In a small robot arm the forearm's roll axis and the wrist's pitch axis cross at right angles, and one part must link them. From their crossing, the roll joint's output face lies 63 mm back, with a 16 mm pilot 2 mm high, four M3 holes on a 24 mm circle and a 3 mm dowel 12 mm off centre toward the wrist drive's flange. That flange seats 13.5 mm to the side of the roll axis, round a 45 mm cylinder, with four M3 screws on a 51.5 mm circle. Leads come through the roll joint's centre and must cross to the outer side with a connector that needs a 14 mm lined opening. The joint drives peak at 19 N m, the load bends the part with 5 N m in any direction, covers are screwed to it, and 60 are needed a year.

Two seats at right angles make an L, and extruded angle in aluminium 6061-T6 already has that shape. Sawn to length and milled in two set-ups, it needs no weld and little chip.

Both legs are 6.35 mm thick. One is a ring of 58 mm diameter round the 45 mm seat, running on about 54 mm wide to the foot. The foot is 54 mm wide, round at its free end, and sits on the roll joint's pilot.

A 16 mm hole in the first leg, 38 mm from the wrist's axis, takes the leads in a bush. The weakest section lies at the wrist drive's nearer screws, with 23 mm of width left. 5 N m bends it with 32 MPa, and 19 N m twists it. The seat splits that width into two stubby strips, so the shear is about 19,000 / (0.24 × 23 × 6.35²) = 85 MPa. Both at once come to √(32² + 3 × 85²) = 151 MPa, which holds against a yield of 240 MPa.

The edges carry six M2.5 holes for covers: three round the ring and three round the foot, tapped in a jig.

The part in build123d (millimetres):

```python
"""Forearm bracket."""

import math
from types import SimpleNamespace
from build123d import *

CLEAR = {2: 2.4, 2.5: 2.9, 3: 3.4, 4: 4.5, 5: 5.5, 6: 6.6, 8: 9}  # clearance holes


def sin(angle):
    return math.sin(math.radians(angle))


def cos(angle):
    return math.cos(math.radians(angle))


def tan(angle):
    return math.tan(math.radians(angle))


def polar(radius, angle):
    return radius * cos(angle), radius * sin(angle)


def sense(points):
    """1 if the points run anticlockwise, else -1."""
    return math.copysign(1, sum(a[0] * b[1] - a[1] * b[0] for a, b in zip(points, [*points[1:], points[0]])))


def outline(points, plane=Plane.XY):
    """A face through points (u, v), or (u, v, corner radius)."""
    points, corners, edges = list(points)[:: int(sense(points))], [], []
    for a, b, c in zip([points[-1], *points], points, [*points[1:], points[0]]):
        corner = Vector(b[:2])
        u, v = (Vector(a[:2]) - corner).normalized(), (Vector(c[:2]) - corner).normalized()
        radius, half = b[2] if len(b) == 3 else 0, u.get_angle(v) / 2
        corners.append((corner + u * (radius / tan(half)), corner + v * (radius / tan(half)), radius and corner + (u + v).normalized() * (radius / sin(half) - radius)))
    for (start, end, crown), (onward, _, _) in zip(corners, [*corners[1:], corners[0]]):
        if (end - start).length > 1e-6:
            edges.append(Edge.make_three_point_arc(start, crown, end))
        if (onward - end).length > 1e-6:
            edges.append(Edge.make_line(end, onward))
    return plane * Face(Wire(edges))


def facing(point, way):
    """The place of a screw whose head bears at point and looks along way."""
    return Plane(point, z_dir=way).location


def bores(places, diameter, depth=12, above=3):
    """Drilled holes under places."""
    return [place * Solid.make_cylinder(diameter / 2, depth + above, Plane.XY.offset(-depth)) for place in places]


def up(x, y, z):
    return Location((x, y, z))


def down(x, y, z):
    return Location((x, y, z), (180, 0, 0))


def circle_of(radius, count, first=0):
    return [polar(radius, first + k * 360 / count) for k in range(count)]


def rod(diameter, z0, z1):
    return Solid.make_cylinder(diameter / 2, abs(z1 - z0), Plane.XY.offset(min(z0, z1)))


def along_x(points, x0, x1):
    return Solid.extrude(outline(points, Plane.YZ.offset(x0)), (x1 - x0, 0, 0))


DOWEL_PLAY = 0.03
ARM_Y = -6
ARM_Z = 1132
SHOULDER_X = 66
UPPER_ARM = 212
FOREARM = 208
SHOULDER_POSE = 121
J2 = Vector(SHOULDER_X, ARM_Y, ARM_Z)
UPPER_WAY = Vector(cos(SHOULDER_POSE), 0, -sin(SHOULDER_POSE))
J3 = J2 + UPPER_WAY * UPPER_ARM
J5 = J3 + Vector(FOREARM, 0, 0)
ELBOW_AT = Plane(J3, x_dir=(1, 0, 0), z_dir=(0, -1, 0)).location
FOREARM_AT = Plane(J5, x_dir=(-1, 0, 0), z_dir=(0, 1, 0)).location
SMALL = SimpleNamespace(
    name="Small", d=52, flange=58, can=45, mount=51.5, hub=32, hub_pcd=24, hub_screw=3, seal=37, bracket=6.35,
    bearing=(20, 36), cup=35, cup_pilot=10, cup_pcd=15, cup_screw=2.5, spline=50, spline_pcd=44, spline_pilot=38, spline_z=(-23.5, -28),
    stator=40, stack_z=(-41.5, -49.5), gap=25.5, rotor=17, poles=14, slots=12, windings=3.6, ratio=100, rated=5.4, peak=19,
)
SPIGOT_D = 16
DOWEL = (3, 8)
MOUNT_Z = -38.5


def bolt_circle(pcd, count, z, first=0, place=up):
    return [place(x, y, z) for x, y in circle_of(pcd / 2, count, first)]


def hub_holes(size, z=0):
    return bolt_circle(size.hub_pcd, 4, z, 45)


def hub_dowel(size):
    return up(size.hub_pcd / 2, 0, 0)


def mount_holes(size, z):
    return bolt_circle(size.mount, 4, z, 45, down)


WRIST_HUB_Z = 25
J4_REACH = 145
CABLE_WAY_D = SPIGOT_D
CABLE_WAY_X = {"Shoulder bracket": 50, "Upper arm beam": 80, "Elbow bracket": 52, "Forearm bracket": 38, "Wrist bracket": 52}
CAP_SCREW_ANGLES = (90, 180, 270)
CUFF_SCREW_ANGLES = (-60, 0, 60)
CUFF_R = 27


def pitch_joint(z):
    """A pitch drive in the frame of the part that holds it, its output face z below the origin."""
    return Location((0, 0, -z), (180, 0, 0))


def roll_joint(x, way):
    """A roll drive in the frame of the link that holds it, its output at x looking along way; its dowel lies toward that link's -z, which is +z of this bracket."""
    return Plane((x, 0, 0), x_dir=(0, 0, -1), z_dir=(way, 0, 0)).location


J4_IN = roll_joint(J4_REACH, 1)
J5_IN = pitch_joint(WRIST_HUB_Z)
J4_OUT = roll_joint(FOREARM - J4_REACH, -1)
J4_AT = ELBOW_AT * J4_IN


def hub_seat(size, at):
    """What a bracket needs where it lies on a hub: pilot, dowel hole and screw holes."""
    top = size.bracket
    return [at * hole for hole in bores([up(0, 0, top)], SPIGOT_D, top + 1, 1) + bores([Pos(0, 0, top) * hub_dowel(size)], DOWEL[0] + DOWEL_PLAY, top + 1, 1) + bores(hub_holes(size, top), CLEAR[size.hub_screw], top + 1, 1)]


def can_seat(size, at):
    """What a bracket needs where it holds a motor can."""
    back = MOUNT_Z - size.bracket
    return [at * hole for hole in [rod(size.can, back - 0.01, MOUNT_Z + 1)] + bores(mount_holes(size, back), CLEAR[3], size.bracket + 1, 0.01)]


def rim_screws(at, size, radius, angles):
    """Radial places on the ring that holds a can."""
    return [at * facing((*polar(radius, a), MOUNT_Z - size.bracket / 2), (*polar(1, a), 0)) for a in angles]


def cuff_screws(radius):
    return [J4_OUT * facing((*polar(radius, a), SMALL.bracket / 2), (*polar(1, a), 0)) for a in CUFF_SCREW_ANGLES]


def leg(radius, half, start, end):
    """The plan of a leg: round about the joint, then straight to half at start, and on to end."""
    turn = math.degrees(math.acos(radius / math.hypot(start, half)) + math.atan2(half, start))
    x, y = polar(radius, turn)
    with BuildSketch() as sketch:
        Circle(radius)
        Polygon((x, -y), (start, -half), (end, -half), (end, half), (start, half), (x, y), align=None)
    return sketch.face()


def foot(half, top):
    """The face of a bracket's foot on a hub, as (y, z)."""
    return [(half, top), (-half, top), (-half, -half, half), (half, -half, half)]


def leg_holes(z, posts, way_x):
    return bores([up(x, y, z) for x, y in posts], 3.2, 13) + bores([up(way_x, 0, z)], CABLE_WAY_D, 13)


z0, t, reach = -MOUNT_Z - WRIST_HUB_Z, SMALL.bracket, FOREARM - J4_REACH
with BuildPart() as bracket:
    extrude(Pos(0, 0, z0) * leg(SMALL.flange / 2, CUFF_R, 48, reach), t, dir=(0, 0, 1))
    add(along_x(foot(CUFF_R, z0 + t), reach - t, reach))
    add(can_seat(SMALL, J5_IN) + hub_seat(SMALL, FOREARM_AT.inverse() * J4_AT) + leg_holes(z0 + t, [], CABLE_WAY_X["Forearm bracket"]), mode=Mode.SUBTRACT)
    add(bores(rim_screws(J5_IN, SMALL, SMALL.flange / 2, CAP_SCREW_ANGLES), 2.5, 8) + bores(cuff_screws(CUFF_R), 2.5, 8), mode=Mode.SUBTRACT)

result = bracket.part
```
